A spindle that winds up liner is driven through a clutch that slips all the time the machine runs. A pulley is squeezed between two metal faces, with one of these linings on each side of it.

- The clutch must slip at about 0.45 N m in total and let go smoothly, without sticking after a rest.
- A spring squeezes the stack with 22 N and follows the wear.
- The two metal faces are 76 mm across, and the pulley is larger. All are flat anodised aluminium.
- The shaft through the middle is 14.95 mm across.
- Each lining may be up to 3 mm thick.
- Slip speed is up to 107 rpm; the whole clutch makes about 5 W of heat.
- No lubricant: paper runs close by.
- Two in each machine, 300 a year.

Two linings share the torque, so the friction needed follows from the spring. Over the full 76 mm face the mean radius is 26 mm, and 0.45 / (2 x 22 x 0.026) gives a coefficient of about 0.4. Dry clutch leather offers that against aluminium, and it starts to slip gently.

The disc uses all of the 76 mm face, because a smaller radius would need a stronger spring. The 22 N is then spread over some 4,350 mm², only 0.005 MPa, so wear should be slow.

It is 2 mm thick, and its 15.4 mm bore lets it sit loosely on the shaft. It has no holes or glue: the spring alone holds it, and it may slip on either side. A worn disc is replaced by undoing the stack.

A laser cuts the plain ring from sheet, so no cutting die is needed.

The model, in CadQuery:

```python
"""Friction disc."""

import cadquery as cq

CLUTCH_D = 76
CLUTCH_BORE = 15
FRICTION_T = 2

result = (
    cq.Workplane("XY")
    .circle(CLUTCH_D / 2)
    .circle((CLUTCH_BORE + 0.4) / 2)
    .extrude(FRICTION_T)
)
```
